The fixed half of a contactor's magnet draws an armature in over 5 mm and holds it against 17 N of springs without humming or sticking; 300,000 a year, each for a million closings. Its coil has 4,550 turns at 220 V, 50 Hz. In mm from the plane where the poles meet and the centre axis, the armature's poles are 14 thick, the centre one 12 high and the outer ones from 15.5 to 22.5 above and below; the bobbin has a 14.4 x 12.4 bore, 30 high flanges and its end 12.5 back; guide ribs stand 14.4 and 45.4 apart; two cushions, 2.5 thick and to be squeezed by a fifth, lie on a floor 20.5 back; and each outer pole takes a closed aluminium ring with a 4.1 x 14.4 eye and long bars 1.4 wide and 1.5 thick, to be staked in.

Alternating flux calls for thin sheets, so I stamp E shapes from 0.5 mm electrical steel, rivet them into a 14 mm stack and grind the poles.

The peak flux is 220 / (4.44 x 50 x 4,550) = 0.218 mWb. In the 12 x 14 mm centre leg that is 1.3 T. The 6 mm yoke carries half the flux at the same density. The outer legs are 7 mm wide because rivets and ring slots cut into them; beside a 2.1 mm rivet hole, 0.109 / (4.9 x 14) gives 1.6 T. The middle rivet sits in the yoke behind the centre leg, where the flux divides.

The centre pole stands 0.15 mm back, so residual magnetism does not hold the armature. A slot 1.5 mm wide and 1.9 mm deep splits each outer pole, with 4 mm on the ring's side. Grooves 0.2 mm deep give the staked ring its grip. The back lies 18.5 mm behind the poles and squeezes the cushions to 2 mm.

The model, in FreeCAD:

```python
"""Core. The centre pole stands back by AIR_GAP, so that the closed magnet does not stick.

x runs through the stack, y to the back and z up from the centre axis. The poles meet at y = POLE_Y, not at y = 0.
"""

import FreeCAD as App
import Part
from FreeCAD import Vector

SIDES = (1, -1)
STACK, E_HALF, YOKE, CENTRE_LEG, OUTER_LEG, POLE_Y, CORE_BACK, AIR_GAP = 14, 22.5, 6, 12, 7, 44, 62.5, 0.15
RIVET_D = 2
RIVET_Z = E_HALF - OUTER_LEG / 2
CORE_RIVETS = [*((y, s * RIVET_Z) for y in (CORE_BACK - YOKE / 2, POLE_Y + 6) for s in SIDES), (CORE_BACK - YOKE / 2, 0)]
RING, RING_SET, RING_POLE, RING_BACK, UNDERCUT = 1.5, 1.3, 4, POLE_Y + 1.9, 0.2


def centred(y, z, wide, high):
    """A bar along X, longer than the stack, centred on y and z."""
    return Part.makeBox(2 * STACK, wide, high, Vector(-STACK, y - wide / 2, z - high / 2))


def e_stack(back, pole, centre, rivets):
    """A riveted E of laminations: its yoke's back lies at y = back, its outer and centre pole faces at y = pole and centre."""
    root = back + (YOKE if pole > back else -YOKE)
    half = [(back, E_HALF), (pole, E_HALF), (pole, E_HALF - OUTER_LEG), (root, E_HALF - OUTER_LEG), (root, CENTRE_LEG / 2), (centre, CENTRE_LEG / 2)]
    outline = half + [(y, -z) for y, z in reversed(half)]
    points = [Vector(-STACK / 2, y, z) for y, z in outline]
    stack = Part.Face(Part.makePolygon(points + points[:1])).extrude(Vector(STACK, 0, 0))

    corners = [Vector(0, back, s * E_HALF) for s in SIDES]
    stack = stack.makeFillet(1, [e for e in stack.Edges if any(e.CenterOfMass.distanceToPoint(c) < 0.01 for c in corners)])

    holes = [Part.makeCylinder((RIVET_D + 0.1) / 2, 2 * STACK, Vector(-STACK, y, z), Vector(1, 0, 0)) for y, z in rivets]
    return stack.cut(holes)


stock = 0

part = e_stack(CORE_BACK, POLE_Y - stock, POLE_Y + AIR_GAP - stock, CORE_RIVETS)
for s in SIDES:
    part = part.cut(centred((POLE_Y - 1 + RING_BACK) / 2, s * (E_HALF - RING_POLE - RING / 2), RING_BACK - POLE_Y + 1, RING))
    for z in (E_HALF, E_HALF - RING_POLE):  # the ring is coined into these grooves
        part = part.cut(centred(RING_BACK - RING_SET / 2, s * z, RING_SET, 2 * UNDERCUT))

result = part.removeSplitter()
Part.show(result)
```
